Two road wheels of a tracked robot hang between a pair of rockers, and this part is the shaft on which the pair swings, 4° each way.

Measure outward from the inner frame plate's outer face. That plate is 6.35 mm thick, and nothing may stand out behind it. It holds a plain bush of 8 mm bore, 7 mm long with its flange, which ends at 1 mm. The inner rocker, 3.04 mm thick, lies from 1.2 to 4.24; its hole may have any shape up to 12 mm across. The outer frame plate runs from 117.3 to 123.65, with a like bush whose flange ends at 124.65. The outer rocker, 6.35 mm thick, starts at 124.85 and has a 5.5 mm hole for an M5 × 16 screw. A deck lies 12.5 mm above the axis.

The inner rocker must turn with the shaft, and assembly must not need a tool at the inner end. Worst load is 215 N at each end. It is wet and gritty. We build 240 a year.

Since the inner end gets no tool, the inner rocker has to hold the shaft while the outer screw is tightened. I give the shaft two flats, 9 mm apart, where that rocker sits. The full round section behind them forms a shoulder at 4.24 mm that keeps the rocker in place.

The body is 11.1 mm bright bar in 303 stainless, which turns well and stands the wet. Journals of 7.96 mm run in the two bushes. The inner one stops 0.5 mm short of the plate's back, and the outer shoulder has 0.3 mm of end play.

The outer end is flush with the rocker's face and tapped M5, 11 mm deep. The rocker's load acts about 6.9 mm from the bush's middle: 215 × 6.9 / 42 = 35 MPa in the drilled journal, which 303 carries easily.

CAD program (CadQuery, mm):

```python
"""Bogie pivot. Z runs outward from the robot's middle. The inner rocker sits on the flats, and holds it while the outer rocker's screw is turned."""

import cadquery as cq

GAUGE_11 = 3.04
PLATE_6 = 6.35
PITCH = {3: 0.5, 4: 0.7, 5: 0.8, 6: 1, 8: 1.25}
TUB_Y = 120
SIDE_Y = 250
INNER_FACE, SIDE_FACE = TUB_Y + PLATE_6, SIDE_Y - PLATE_6
SPACER_D = 11.112  # bright bar
PIVOT_FLATS, PIVOT_PLAY = 9, 0.2  # they key the bogie's pivot in the inner rocker
INNER_ROCKER_Y, OUTER_ROCKER_Y = INNER_FACE + 1.2, SIDE_Y + 1.2
BOGIE_FACE = INNER_ROCKER_Y + GAUGE_11


def turn(*profile):
    """Revolves a half section (radius, z) about Z."""
    return cq.Workplane("XZ").polyline(profile).close().revolve(360, (0, 0, 0), (0, 1, 0))


def tap(d, depth, z):
    """Blind threads, drilled three pitches deeper."""
    core, floor = (d - PITCH[d]) / 2, depth + 3 * PITCH[d]
    return turn((0, z), (d / 2, z), (d / 2, z - depth), (core, z - depth), (core, z - floor), (0, z - floor - 0.6 * core))


def flats(width, z0, z1):
    """Two flats on a shaft along Z, which look toward Y and away from it."""
    return (
        cq.Workplane("XY", origin=(0, 0, z0))
        .pushPoints([(0, -1.25 * width), (0, 1.25 * width)])
        .rect(2 * width, 1.5 * width)
        .extrude(z1 - z0)
    )


r, body, start, seat, shoulder = 3.98, SPACER_D / 2, TUB_Y + 0.5, INNER_ROCKER_Y + PIVOT_PLAY, SIDE_FACE - 0.3
pivot = (
    turn((0, start), (r - 0.5, start), (r, start + 0.5), (r, seat), (body - 0.4, seat), (body, seat + 0.4), (body, shoulder), (r, shoulder),
         (r, OUTER_ROCKER_Y - 0.3), (r - 0.3, OUTER_ROCKER_Y), (0, OUTER_ROCKER_Y))
    .cut(flats(PIVOT_FLATS, seat, BOGIE_FACE))
    .cut(tap(5, 11, OUTER_ROCKER_Y))
)

result = pivot
```
